Microwaves at 2.45 GHz and up to 1200 W enter a vacuum chamber through a quartz disc. This part holds the disc down, carries the waveguide and lets cooling air across the quartz. Heights are from the chamber's top, positions from the window's axis.

- Chamber top: eight M8 threads on a 186 mm circle, the first 22.5° from x. The part must seat here metal to metal.
- Quartz: 160 mm across, its top at 14.5 mm. On its rim lies a silicone ring, 150 to 161 mm across and 2 mm thick, to be squeezed 0.4 mm. It pushes up with as much as 4.5 kN.
- Waveguide foot on top: a slot 30 mm (x) by 80 mm (y), and four M6 screws at 130 × 112 mm.
- Blower outlet: 55 mm wide, from 2 to 29 mm high, ending in a plane at y = 101 mm. Air leaves opposite.
- Leakage under 50 W/m² at 50 mm.
- Yearly need: 30.

Three jobs meet here: clamping, carrying the waveguide and cooling without letting microwaves out. One block of aluminium 6061, 210 mm across and 30 mm thick, does all three. It is milled from plate.

- **Clamp.** The 161 mm recess is 14.5 + 2 − 0.4 = 16.1 mm deep, so the silicone gets its squeeze when the rim meets the chamber. Tightening the screws further adds nothing to the load on the quartz. Eight M8 share 4.5 kN, 560 N each.
- **Air.** A 134 mm bore goes on to 24 mm and leaves 9.5 mm of height over the quartz. Seven 6 mm holes on each side carry the air in and out. Two flats, 202 mm apart, give the blower's outlet a plane to meet.
- **Leakage.** The shortest air hole is 101 − 67 = 34 mm long, 5.7 diameters. Far below cut-off, a round hole takes about 32 dB per diameter, so some 180 dB.
- **Waveguide.** A 6 mm roof holds the 30 × 80 mm slot. The M6 threads stand in the thick rim outside the recess.

The model, in build123d:

```python
"""Window flange."""

import math
from build123d import *

O, X, Y, Z = Vector(0, 0, 0), Vector(1, 0, 0), Vector(0, 1, 0), Vector(0, 0, 1)
SIDES = (-1, 1)
PITCH = {3: 0.5, 4: 0.7, 5: 0.8, 6: 1, 8: 1.25, 10: 1.5, 12: 1.75, 16: 2}
CLEAR = {3: 3.4, 4: 4.5, 5: 5.5, 6: 6.6, 8: 9}
COUNTERBORE = {3: 6.5, 4: 8, 5: 10, 6: 11, 8: 15}
WINDOW_HOLE = 130
WINDOW_D = 160
WINDOW_THICK = 15
WINDOW_SEAT = (WINDOW_D + 1, 1)
WINDOW_CUSHION = 0.5
WINDOW_PAD = 2
WINDOW_SQUEEZE = 0.4
WINDOW_Z = WINDOW_CUSHION - WINDOW_SEAT[1]
WINDOW_ROOM = WINDOW_Z + WINDOW_THICK + WINDOW_PAD - WINDOW_SQUEEZE
WINDOW_FLANGE, WINDOW_FLANGE_THICK, WINDOW_CIRCLE = 210, 30, 186
WINDOW_FLATS, WINDOW_AIR, WINDOW_AIR_X, WINDOW_AIR_Z = 202, 6, range(-24, 25, 8), 20  # air holes five diameters long pass no microwaves
IRIS = (30, 80)
SADDLE_SCREWS = (130, 112)


def spot(at, way=Z, across=None):
    """A place whose z lies along way and whose x lies along across."""
    way = Vector(way)
    return Location(Plane(Vector(at), x_dir=across if across is not None else Y if abs(way.X) > 0.9 else X, z_dir=way))


def circle_of(count, d, at=(0, 0, 0), way=Z, start=0):
    turns = [math.radians(start + 360 * k / count) for k in range(count)]
    return [(spot(at, way) * Pos(d / 2 * math.cos(a), d / 2 * math.sin(a))).position for a in turns]


def corners_of(size, at=(0, 0, 0), way=Z):
    return [(spot(at, way) * Pos(s * size[0] / 2, t * size[1] / 2)).position for s in SIDES for t in SIDES]


def span(middle, size):
    return middle - size / 2, middle + size / 2


def mean(ends):
    return (ends[0] + ends[1]) / 2


def extent(ends):
    return abs(ends[1] - ends[0])


def block(xs, ys, zs, mode=Mode.ADD, r=0, along=Axis.Z):
    """A box between limits; a single number is a centred size. r rounds the edges along one axis."""
    limits = [v if isinstance(v, tuple) else span(0, v) for v in (xs, ys, zs)]
    with BuildPart(mode=Mode.PRIVATE) as box:
        with Locations(tuple(map(mean, limits))):
            Box(*map(extent, limits))
        if r:
            fillet(box.edges().filter_by(along), r)
    add(box.part, mode=mode)


def pocket(xs, ys, zs, r=0, along=Axis.Z):
    block(xs, ys, zs, Mode.SUBTRACT, r, along)


def boss(d, at, way, long, mode=Mode.ADD):
    with Locations(*[spot(p, way) for p in (at if isinstance(at, list) else [at])]):
        Cylinder(d / 2, long, align=(Align.CENTER, Align.CENTER, Align.MIN), mode=mode)


def holes(d, at, way, deep):
    boss(d, at, way, deep, Mode.SUBTRACT)


def disc(d, z0, z1, mode=Mode.ADD):
    boss(d, (0, 0, min(z0, z1)), Z, abs(z1 - z0), mode)


def bore(d, z0, z1):
    disc(d, z0, z1, Mode.SUBTRACT)


def turned(profile, at=O, way=Z, mode=Mode.ADD):
    """Revolves a profile of (diameter, z)."""
    with BuildPart(mode=Mode.PRIVATE) as body:
        with BuildSketch(Plane.XZ):
            Polygon(*[(d / 2, z) for d, z in profile], align=None)
        revolve(axis=Axis.Z)
    with Locations(*[spot(p, way) for p in (at if isinstance(at, list) else [at])]):
        add(body.part, mode=mode)


def tapped(m, at, way, deep):
    """Blind tapped holes; the drill goes three pitches further."""
    core, end = round(m - PITCH[m] + 0.01, 1), deep + 3 * PITCH[m]
    turned([(0, 0), (m, 0), (m, deep), (core, deep), (core, end), (0, end + 0.3 * core)], at, way, Mode.SUBTRACT)


def counterbored(m, at, way, deep, sunk):
    holes(CLEAR[m], at, way, deep)
    holes(COUNTERBORE[m], at, way, sunk)


top = Z * WINDOW_FLANGE_THICK
with BuildPart() as p:
    disc(WINDOW_FLANGE, 0, top.Z)
    block(2 * WINDOW_FLANGE, WINDOW_FLATS, (0, top.Z), Mode.INTERSECT)
    holes(WINDOW_AIR, [(x, -WINDOW_FLATS / 2, WINDOW_AIR_Z) for x in WINDOW_AIR_X], Y, WINDOW_FLATS)  # the blower's air crosses the quartz
    bore(WINDOW_SEAT[0], 0, WINDOW_ROOM)
    bore(WINDOW_HOLE + 4, 0, top.Z - 6)
    pocket(*IRIS, (0, top.Z), 8)
    counterbored(8, circle_of(8, WINDOW_CIRCLE, top, start=22.5), -Z, top.Z, 9)
    tapped(6, corners_of(SADDLE_SCREWS, top), -Z, 14)

result = p.part
```
